Please design the inner seat for a plug-in drone arm. The arm is a tube 40 mm across that slides in from outside, by hand, and its end finishes flush with the seat's inner face. Until it is home it can be 2 mm off its axis in any direction.

The seat stands between two hub discs 100 mm apart, with the tube's axis midway. Each disc has two M4 clearance holes, 24 mm to either side of the axis and 4 mm outboard of the tube's end. The lower disc also has 3 mm dowel holes at 17 mm to either side, with dowels that reach 5 mm above it. A flange about 90 mm further out is meant to take the arm's bending. If this seat had to hold all of it, it would see 1.4 kN, up or down. Eight per aircraft, 240 a year.

Sliding by hand and catching a misplaced tube decide the bore. It is 40.3 mm, so the tube has 0.3 mm of play, and the outer face has a 2.2 mm chamfer, more than the 2 mm that the tube can be off.

The bracket is milled from 6061, 58 mm wide and 8 mm thick, which puts its M4 threads on the discs' hole line and leaves 2 mm of metal beside each. Two pressed dowels in the lower edge keep it in line with the outer seat.

A tapered window above and below the bore takes out weight. The strip left between bore and window is 5.85 mm deep and spans 24 mm. With 1.4 kN in its middle and both ends held, the moment is 1400 × 24/8 = 4200 N mm. The section modulus is 8 × 5.85²/6 = 45.6 mm³, or about 40 mm³ once the chamfer is taken off, so the stress is about 105 MPa, under half of yield.

CAD program (FreeCAD, mm):

```python
"""Inner bracket, lying flat: y is up in the aircraft, z outward along the tube. The origin is on the tube's axis, at the inner face."""

import FreeCAD as App
import Part
from FreeCAD import Vector

SHEET = 3
HUB_GAP = 100
PITCH = {2.5: 0.45, 3: 0.5, 4: 0.7, 5: 0.8}  # ISO metric coarse
PRESS = 0.02
REAMING = 0.2
REAM_RUN_ON = 0.7
BRACKET_W, BRACKET_SCREW, BRACKET_THREAD = 58, 24, 10  # thread depth
INNER_T = 8
INNER_BORE = 40.3
BRACKET_CORNER = 3.5
INNER_LEAD_IN = 2.2
FOOT_DOWEL, FOOT_DOWEL_X = (3, 8), 17  # two under each bracket keep an arm's two seats in line
INNER_WINDOW = ((-19, 42), (19, 42), (12, 26), (-12, 26))


def tapped(part, d, depth, place, direction):
    """A blind thread at the given place, with the tap drill's run-on of three pitches."""
    part = part.cut(Part.makeCylinder(d / 2, depth, place, direction))
    return part.cut(Part.makeCylinder((d - PITCH[d]) / 2, depth + 3 * PITCH[d], place, direction))


def outline(points, height, corner):
    corners = [Vector(x, y, 0) for x, y in points]
    prism = Part.Face(Part.makePolygon(corners + corners[:1])).extrude(Vector(0, 0, height))
    return prism.makeFillet(corner, [e for e in prism.Edges if e.BoundBox.ZLength > height / 2])


thick = INNER_T
bore = INNER_BORE
mouth = INNER_LEAD_IN
windows = [outline([(x, way * y) for x, y in INNER_WINDOW], thick, BRACKET_CORNER) for way in (1, -1)]

part = Part.makeBox(BRACKET_W, HUB_GAP, thick, Vector(-BRACKET_W / 2, -HUB_GAP / 2, 0))
for window in windows:
    part = part.cut(window)
part = part.cut(Part.makeCylinder(bore / 2, thick))
part = part.cut(Part.makeCone(bore / 2, bore / 2 + mouth, mouth, Vector(0, 0, thick - mouth)))

for x in (-BRACKET_SCREW, BRACKET_SCREW):
    for way in (1, -1):
        part = tapped(part, 4, BRACKET_THREAD, Vector(x, way * HUB_GAP / 2, thick / 2), Vector(0, -way, 0))

for x in (-FOOT_DOWEL_X, FOOT_DOWEL_X):
    place = Vector(x, -HUB_GAP / 2, thick / 2)
    part = part.cut(Part.makeCylinder((FOOT_DOWEL[0] - PRESS) / 2, FOOT_DOWEL[1] - SHEET, place, Vector(0, 1, 0)))
    part = part.cut(Part.makeCylinder((FOOT_DOWEL[0] - REAMING) / 2, FOOT_DOWEL[1] - SHEET + REAM_RUN_ON, place, Vector(0, 1, 0)))

result = part
Part.show(result)
```
